The right wall of a floor-standing transformer cabinet joins the floor tray, front and rear covers and lid. Take the bottom edge of its outer face, at mid-depth, as datum, with the front negative. M6 screws enter the tray at y = ±113 and ±195, 35 up. The covers seat on planes at y = ±266 and are screwed on 19 behind the outer face, at heights 39, 357 and 675; the tray's front and rear edges begin 36 behind that face. The lid's underside is at 814.5, with M6 screws at y = ±180, height 781. All screws are driven from outside.

Air leaves at front and rear above height 686. Guard screens there end at y = ±229, about 33 behind the outer face, and the gap from the covers' plane to them must be closed. A 3/4 in conduit enters at y = -190, height 144. Installers must be able to open a hole for 3 in conduit at y = 0 or for 2 in at y = 190, both 128 up, with a hammer. 300 a year, indoors.

One folded sheet can be wall, cover seat and vent end together. I use 2 mm DC01 steel, turret-punched and powder coated, 814.4 high so that the lid rests on it. The front and rear edges turn in by 35 mm, which leaves 1 mm to the tray's edges.

Above 703 the flanges turn in once more, by 35 mm, to y = ±231. That closes each vent's end to within 2 mm of its screen. A notch 5 wide and 17 high frees this second bend from the plain flange below.

Threads for covers and lid are clinch nuts in 8.7 holes; the tray screws pass through 6.6 holes. The conduit hole is 28. The knockouts, 92 and 63 across, are stepped in by 0.8 and sheared through except for two tabs 3 wide. What joins each tab is 1.2 thick, so 2 × 3 × 1.2 = 7.2 mm² shears at about 1.7 kN: a hammer blow, not a knock in transit.

The part in OpenSCAD (millimetres):

```openscad
// Right side.

$fn = 192;
eps = 0.01;

CLEAR_6 = 6.6;
CLINCH_HOLE = 8.7;
WIDTH = 710;
HEIGHT = 910;
DEPTH = 535;
WALL_T = 2;
COVER_T = 1.5;
FACE_Y = DEPTH / 2 - COVER_T;  // the plane on which the covers seat
FOOT_H = 94;
SIDE_FLANGE = 35;
// the flanges turn in again beside the vent
CHEEK_Z = 797;
CHEEK_L = 35;
CHEEK_RELIEF = 5;
SIDE_TOP = HEIGHT - COVER_T - 0.1;  // the lid rests on the sides where its bends begin
SIDE_SCREW_YS = [-195, -113, 113, 195];
SIDE_SCREW_Z = 129;
KNOCKOUTS = [[0, 222, 92], [190, 222, 63]];  // y, z, diameter: trade sizes 3 and 2, into the wiring space under the core
// sheared through but for two tabs, which a hammer breaks with 1.7 kN
KNOCKOUT_STEP = 0.8;
KNOCKOUT_SLIT = 0.1;
KNOCKOUT_TAB = 3;
COVER_TOP = 780;
COVER_SCREW_X = 336;
COVER_SCREW_Z = 133;
COVER_SCREW_PITCH = 318;
COVER_SCREW_ZS = [for (k = [0:2]) COVER_SCREW_Z + k * COVER_SCREW_PITCH];
LID_SCREW_YS = [-180, 180];
LID_SCREW_Z = 875;
EARTHING_Y = -190;
EARTHING_Z = 238;
EARTHING_HOLE = 28;

// Closed section of bent sheet; the inside radius is the thickness.
module bent(depth) {
    difference() {
        offset(r = 2 * WALL_T) offset(delta = -2 * WALL_T)
            translate([-depth, -FACE_Y]) square([depth, 2 * FACE_Y]);
        offset(r = WALL_T) offset(delta = -2 * WALL_T)
            translate([-depth, -FACE_Y]) square([depth, 2 * FACE_Y]);
    }
}

module channel() {
    intersection() {
        bent(2 * SIDE_FLANGE);
        translate([-SIDE_FLANGE, -FACE_Y - 1]) square([SIDE_FLANGE + 1, 2 * FACE_Y + 2]);
    }
}

module channel_with_cheeks() {
    difference() {
        bent(SIDE_FLANGE);
        translate([-SIDE_FLANGE - 1, CHEEK_L - FACE_Y])
            square([WALL_T + 2, 2 * (FACE_Y - CHEEK_L)]);
    }
}

// Places children on the outer face of the wall, with z pointing outwards.
module on_wall(y, z) {
    translate([0, y, z - FOOT_H]) rotate([90, 0, 90]) children();
}

module wall_hole(d) {
    translate([0, 0, -WALL_T - eps]) cylinder(d = d, h = WALL_T + 2 * eps);
}

// The disc that stands out behind the wall, rooted in it.
module knockout_disc(d) {
    translate([0, 0, -WALL_T - KNOCKOUT_STEP])
        cylinder(d = d, h = KNOCKOUT_STEP + WALL_T / 2);
}

// The recess in front of the disc and the slit around it, less the tabs.
module knockout_cut(d) {
    core_h = WALL_T + KNOCKOUT_STEP + 1;
    difference() {
        union() {
            translate([0, 0, -WALL_T - eps]) cylinder(d = d, h = WALL_T + 2 * eps);
            translate([0, 0, -WALL_T]) mirror([0, 0, 1])
                cylinder(d = d + 2, h = KNOCKOUT_STEP + eps);
        }
        translate([0, 0, -KNOCKOUT_STEP - core_h]) {
            cylinder(d = d - 2 * KNOCKOUT_SLIT, h = core_h);
            translate([-d, -KNOCKOUT_TAB / 2, 0]) cube([2 * d, KNOCKOUT_TAB, core_h]);
        }
    }
}

module panel() {
    difference() {
        linear_extrude(CHEEK_Z - FOOT_H) channel();
        translate([-SIDE_FLANGE - eps, -FACE_Y - eps, COVER_TOP - FOOT_H])
            cube([CHEEK_RELIEF + eps, 2 * (FACE_Y + eps), CHEEK_Z - COVER_TOP + eps]);
    }
    translate([0, 0, CHEEK_Z - FOOT_H])
        linear_extrude(SIDE_TOP - CHEEK_Z) channel_with_cheeks();
}

difference() {
    union() {
        panel();
        for (k = KNOCKOUTS) on_wall(k[0], k[1]) knockout_disc(k[2]);
    }
    for (y = SIDE_SCREW_YS) on_wall(y, SIDE_SCREW_Z) wall_hole(CLEAR_6);
    for (y = LID_SCREW_YS) on_wall(y, LID_SCREW_Z) wall_hole(CLINCH_HOLE);
    on_wall(EARTHING_Y, EARTHING_Z) wall_hole(EARTHING_HOLE);
    for (z = COVER_SCREW_ZS)
        translate([COVER_SCREW_X - WIDTH / 2, 0, z - FOOT_H]) rotate([90, 0, 0])
            cylinder(d = CLINCH_HOLE, h = 2 * (FACE_Y + eps), center = true);
    for (k = KNOCKOUTS) on_wall(k[0], k[1]) knockout_cut(k[2]);
}
```
